Hand knob that locks the tilt of a stage light; two per light, 60,000 a year. Distances are from the outer face of the yoke's leg, along the knob's axis.
- Inward: the leg is 2 mm thick with a 6.6 mm hole, then come a rubber washer and a wall. A loose M6 steel nut lies from 7.5 to 12.5, and the space behind it ends at 18.
- Outward: 20 mm above the axis the yoke steps out by 8.5 mm, over the knob. Fingers must get round the grip.
- The knob may stand out at most 15 mm: the light may be 250 mm wide over both knobs, and the legs' outer faces are 220 mm apart.
- Users tighten it to 0.5 to 1 N m, and it must survive 2 N m.
- It bears on painted steel and turns against it each time the light is aimed.
- Dry rooms, up to 40 °C.

The thread must be steel and the grip should be kind to fingers, so I mould PA6 over a standard M6 × 25 hexagon bolt. The 10 mm hexagon keys it against turning, with 2.5 mm of nylon above and below. The stud stands out 16.5 mm: right through the nut, and 1.5 short of the end of its space.

The grip is 28.5 mm across, which leaves about 6 mm to the yoke's step. A 17 mm neck lifts it 5.5 mm off the leg, and the top at 15 mm stands well outside the yoke. Forty-eight shallow grooves give hold.

At 2 N m the stud pulls about 2 / (0.2 × 0.006) = 1,670 N. The neck's rim and the sleeve round the stud bear on some 125 mm², so the nylon sees about 13 MPa there.

Solid nylon this thick would sink, so head and neck are cored from below. The mould parts under the grooves, which lean 1.5 degrees for draft.

The part in CadQuery (millimetres):

```python
"""Knob. The neck bears on z = 0. Head and neck are cored from below"""

from math import cos, radians, tan
import cadquery as cq

EDGE_R = 2
WALL = 2.5
CORNER_R = 0.8
KNOB_D, KNOB_H, KNOB_RIBS, NECK_D, NECK_H, COLLAR_H = 28.5, 15, 48, 17, 5.5, 1.5
STUD_D = 6
STUD_L = 25
STUD_AF = 10
STUD_HEAD = 4
STUD_Z = KNOB_H - WALL - STUD_HEAD


def make_stud():
    head = cq.Workplane("XY").polygon(6, STUD_AF / cos(radians(30))).extrude(STUD_HEAD)
    shank = cq.Workplane("XY").circle(STUD_D / 2).extrude(-STUD_L).faces("<Z").chamfer(0.6)
    return head.union(shank)


r, rim, lean = KNOB_D / 2, NECK_H + COLLAR_H, 1.5
sleeve, neck, cored = STUD_D / 2 + 1.7, NECK_D / 2, STUD_Z - WALL
knob = (
    cq.Workplane("XZ")
    .polyline([
        (0, 0), (sleeve, 0), (sleeve + 0.1, cored), (neck - 2, cored), (neck - 1.9, 0), (neck, 0),
        (neck + 0.2, KNOB_H - WALL), (r - 3.2, KNOB_H - WALL), (r - 3, NECK_H), (r - 1.3, NECK_H),
        (r - 1, rim), (r, rim), (r - (KNOB_H - rim) * tan(radians(lean)), KNOB_H), (0, KNOB_H),
    ])
    .close()
    .revolve(360, (0, 0, 0), (0, 1, 0))
)
knob = knob.edges("%CIRCLE").edges(">>Z[-2]").fillet(CORNER_R)
knob = knob.faces(">Z").edges("%CIRCLE").fillet(EDGE_R)

flute = (
    cq.Workplane("XY", origin=(0, 0, -KNOB_H))
    .circle(0.8)
    .extrude(2 * KNOB_H)
    .rotate((0, 0, 0), (0, 1, 0), -lean)
    .val()
)
flutes = (
    cq.Workplane("XY", origin=(0, 0, rim))
    .polarArray(r + 0.3, 180 / KNOB_RIBS, 360, KNOB_RIBS)
    .eachpoint(lambda loc: flute.moved(loc), useLocalCoordinates=True)
)

result = knob.cut(flutes).cut(make_stud().translate((0, 0, STUD_Z)))
```
